A floor track for welding robots has its guide rails on top of its side beams. This cover keeps spatter and dust off one 1,500 mm stretch of rail. 400 are needed a year.

Datum: x from the middle of the stretch, y from the track's centreline, z from the floor.
- The beam's outer face is at y = 447, up to z = 175. It has M6 threads at x = ±233 and ±700, in rows at z = 122 and 146. Gussets of the track's feet stand out from it, up to z = 99.
- A strap behind each seam, its outer face also at y = 447, has an M5 thread at x = ±730, z = 272. Its top is at z = 294.5. At the track's end plate there is no strap.
- The carriage passes inside: up to z = 290 out to y = 410, and above that out to y = 324. Its deck skirt passes over at z = 320.
- At each end the next cover, or the track's end plate, follows without overlap.
- Fitters lift it off by hand.

The cover has to close the side and reach in over the rail, yet stay clear of the moving carriage. One bend does both, so it is an angle of 2 mm DC01 sheet, laser-cut and bent once.

The upright leg lies on beam and straps and runs from z = 100, 1 mm over the gussets, to 297. The lip reaches 120 mm inward, to y = 329. That leaves 5 mm to the carriage beside its edge, 5 mm over the parts that pass beneath, and 23 mm under the deck skirt.

The length is 1,499 mm, which leaves a 1 mm gap between long covers. All ten holes are 7.5 mm, for the M6 and the M5 screws alike; the play lets a row of covers be lined up. Beside the end plate, the hole for the strap's screw stays empty. The outline is broken 0.3 mm on both faces, by hand, because people grip these edges.

The part in build123d (millimetres):

```python
"""Long cover."""

import math
from functools import cache
from build123d import *

SHEET_BREAK = 0.3
TRACK_L, TRACK_W, TRACK_H = 10000, 898, 297
SPLICE_X = -1020
SPLICE_T = 20
LONG_L = TRACK_L / 2 - SPLICE_X - SPLICE_T
COVER_T, COVER_Z, COVER_LIP = 2, 100, 120
COVER_LONG = LONG_L / 4
COVER_END = 50
COVER_ROWS = (122, 146)
STRAP_END = 20
STRAP_Z = 272
LEFT = (0, 1, 0)
FRONT = (1, 0, 0)
CUT, ADD = Mode.SUBTRACT, Mode.ADD


def on(way, x=0, y=0, z=0):
    """A place whose z points out of a face, the way a tool or a screw comes from."""
    return Plane((x, y, z), x_dir=(0, 1, 0) if way[0] else (1, 0, 0), z_dir=way).location


def grid(place, dx, dy, nx=2, ny=2):
    return [place * Pos((i - (nx - 1) / 2) * dx, (j - (ny - 1) / 2) * dy, 0) for i in range(nx) for j in range(ny)]


def lift(places, height):
    return [place * Pos(0, 0, height) for place in places]


def rod(d, start, end, places=Location(), mode=ADD):
    with Locations(*lift(places if isinstance(places, list) else [places], (start + end) / 2)):
        Cylinder(d / 2, abs(end - start), mode=mode)


def drill(places, d, depth):
    rod(d, -depth, 0, places, CUT)


def outline(points):
    """A face through corners (x, y) or (x, y, radius)."""
    corners, edges, ends = [Vector(*p[:2]) for p in points], [], []
    for k, p in enumerate(points):
        here = corners[k]
        a, b = (corners[k - 1] - here).normalized(), (corners[(k + 1) % len(points)] - here).normalized()
        r, half = p[2] if len(p) > 2 else 0, math.radians(a.get_angle(b)) / 2
        ends.append((here + a * r / math.tan(half), here + (a + b).normalized() * (r / math.sin(half) - r), here + b * r / math.tan(half)) if r else (here, None, here))
    for (start, middle, end), following in zip(ends, ends[1:] + ends[:1]):
        if middle is not None:
            edges.append(Edge.make_three_point_arc(start, middle, end))
        if (following[0] - end).length > 1e-6:
            edges.append(Edge.make_line(end, following[0]))
    return Face(Wire(edges))


def prism(face, start, end, place=Location(), mode=ADD, draft=0):
    """The face, drawn from start to end along the place's z."""
    solid = Solid.extrude(face, (0, 0, end - start))
    if draft:
        solid = Solid.extrude_taper(face if face.normal_at().Z * (end - start) > 0 else -face, (0, 0, end - start), draft)
    add(place * Pos(0, 0, start) * solid, mode=mode)


def folded(path, t, r, start, end, place=Location()):
    """Sheet of thickness t along a middle line, with bends of inner radius r."""
    ways = [(Vector(*b) - Vector(*a)).normalized() for a, b in zip(path, path[1:])]
    sides = {1: [], -1: []}
    for point, a, b in zip(path, ways[:1] + ways, ways + ways[-1:]):
        across, turn = Vector(-a.Y - b.Y, a.X + b.X) / (1 + a.dot(b)), a.cross(b).Z
        for side, corners in sides.items():
            p = Vector(*point) + across * side * t / 2
            corners.append((p.X, p.Y, 0 if abs(turn) < 1e-6 else r if turn * side > 0 else r + t))
    prism(outline(sides[-1] + sides[1][::-1]), start, end, place)


def break_edges(piece, t, size=SHEET_BREAK):
    """Chamfers the outline of a piece cut from stock of thickness t, on both faces."""
    across = piece.edges().filter_by(GeomType.LINE).filter_by(lambda edge: abs(edge.length - t) < 1e-4)
    cut = piece.faces().filter_by(lambda face: any(edge in across for edge in face.edges()))
    chamfer([edge for edge in cut.edges() if edge not in across], size)


def cover_screws(length):
    """Pairs along a cover's lower edge, about every half metre."""
    count = round(length / 500) + 1
    return grid(on(LEFT, 0, TRACK_W / 2, sum(COVER_ROWS) / 2), (length - 2 * COVER_END) / (count - 1), COVER_ROWS[1] - COVER_ROWS[0], count, 2)


def strap_screws(length):
    return grid(on(LEFT, 0, TRACK_W / 2, STRAP_Z), length - 2 * STRAP_END, 0, 2, 1)


def side_cover(length):
    y, z = (TRACK_W - COVER_T) / 2, TRACK_H - COVER_T / 2
    with BuildPart() as cover:
        folded([(y, COVER_Z), (y, z), (TRACK_W / 2 - COVER_LIP, z)], COVER_T, COVER_T, 0.5 - length / 2, length / 2 - 0.5, on(FRONT))
        break_edges(cover, COVER_T)
        drill(cover_screws(length) + strap_screws(length), 7.5, COVER_T)
    return cover.part


@cache
def make_long_cover():
    return side_cover(COVER_LONG)


result = make_long_cover()
```
